This plate closes the motor end of a linear stage and holds the fixed bearings of its ball screw. From the screw's axis (y across, z up), the stage's channel is 160 mm wide from z −32 to +30, with M4 threads at (±76, −21 and +20) and 3 mm pins standing out 8 mm at (±50, −27). Two 7001 bearings (12 × 28 × 8) take up to 1,470 N of thrust either way. Outside, a motor housing with M5 screws at (±34, ±20) clamps them by a 28 mm spigot, 2.2 mm long, and must end 0.2 mm off the plate. Inside, two stop pillars have M4 studs, 6 mm long, at (±34, 10). A cover strip is screwed down with M4 at y ±42 on top, and a 16 mm oiling hole with a plug is wanted at (52, 6). Twelve a year, indoors.

The screw runs true only if the bearing seat lies true to the pins, so both are finished in one set-up on a plate milled from aluminium. It is 160 × 62 mm, flush with the channel.

Thickness follows the bearings. They fill 16 mm, the spigot needs 2 mm more, and a 4 mm lip stops the inner bearing: 22 mm in all. The seat is 28 H7 and 18 mm deep; the lip's bore is 24 mm. At 1,470 N the lip shears with 1,470 / (π × 28 × 4) = 4 MPa. The plate, taken as a beam between the end screws and weakened by the seat, bends with 55,900 / 2,740 = 20 MPa.

The M5 threads are 10 mm deep from outside and the M4 stop threads 7.5 mm from inside. They are 10 mm apart in height, so they do not meet. Two M4 threads on top take the strip, and a 16 mm hole goes through for oiling.

CAD program (FreeCAD, mm):

```python
"""Y drive plate."""

import FreeCAD as App
import Part
from FreeCAD import Vector

X, Z = Vector(1, 0, 0), Vector(0, 0, 1)


def grid(us, vs):
    """All pairs; a single number stands for plus and minus itself."""
    both = lambda v: (-v, v) if isinstance(v, (int, float)) else v
    return [(u, v) for u in both(us) for v in both(vs)]


PITCH = {3: 0.5, 4: 0.7, 5: 0.8, 6: 1, 8: 1.25, 10: 1.5, 12: 1.75}
CLEAR = {3: 3.4, 4: 4.5, 5: 5.5, 6: 6.6, 8: 9, 10: 11, 12: 13}
Y_WIDTH = 160
Y_BELOW = 32
STAGE_TOP = 30
STAGE_WALL = 8
END_SCREW_Z = (-21, 20)
DRIVE_T = 22
HOUSING_SCREWS = grid(34, 20)
STRIP_SCREW_Y = 42
END_STOPS = grid(34, [10])
Y_RAIL = 50
END_DOWEL_Z = 5  # above the underside, in line with each rail
OIL_PLUG_AT = (52, 6)


def at(x, y, z, way):
    """A place whose z points along way."""
    return App.Placement(Vector(x, y, z), App.Rotation(Z, way))


def top(z, spots, way=1):
    """Places on a level face; side() is the same for faces square to x."""
    return [at(u, v, z, Z * way) for u, v in spots]


def side(x, spots, way=1):
    return [at(x, u, v, X * way) for u, v in spots]


CENTRE = [(0, 0)]


def turned(profile, places):
    """Revolves (diameter, z) points about z."""
    points = [Vector(d / 2, 0, z) for d, z in profile]
    face = Part.Face(Part.makePolygon(points + points[:1]))
    solid = face.revolve(Vector(0, 0, 0), Z, 360)
    return [solid.transformed(p.toMatrix()) for p in places]


def drill(d, places, depth):
    hole = Part.makeCylinder(d / 2, depth, Vector(0, 0, -depth))
    return [hole.transformed(p.toMatrix()) for p in places]


def tap(m, places, depth):
    """A blind thread, drilled three pitches deeper."""
    core, floor = m - PITCH[m], -depth - 3 * PITCH[m]
    return turned([(0, 0), (m, 0), (m, -depth), (core, -depth), (core, floor), (0, floor - 0.18 * core)], places)


def end_screws(width):
    return grid((width - STAGE_WALL) / 2, END_SCREW_Z)


def end_dowels(below, rail):
    return grid(rail, [END_DOWEL_Z - below])


def end_plate(xs, width, below, rail, inward):
    thickness = xs[1] - xs[0]
    plate = Part.makeBox(thickness, width, below + STAGE_TOP, Vector(xs[0], -width / 2, -below))
    plate = plate.makeFillet(1, [e for e in plate.Edges if e.BoundBox.XLength > thickness / 2])
    holes = drill(CLEAR[4], side(xs[1], end_screws(width)), thickness)
    holes += tap(4, top(STAGE_TOP, grid([sum(xs) / 2], STRIP_SCREW_Y)), 8)
    holes += tap(4, side(0, END_STOPS, inward), 7.5)
    holes += drill(3, side(xs[1], end_dowels(below, rail)), thickness)
    return plate.cut(holes)


def drive_plate(width, below, rail):
    plate = end_plate((-DRIVE_T, 0), width, below, rail, 1)
    holes = turned([(0, 0), (29, 0), (28, -0.5), (28, -18), (24, -18), (24, -DRIVE_T), (0, -DRIVE_T)], side(-DRIVE_T, CENTRE, -1))  # 28 H7 for two 7001
    holes += tap(5, side(-DRIVE_T, HOUSING_SCREWS, -1), 10)
    return plate.cut(holes)


part = drive_plate(Y_WIDTH, Y_BELOW, Y_RAIL)
part = part.cut(drill(16, side(0, [OIL_PLUG_AT]), DRIVE_T))

result = part
Part.show(result)
```
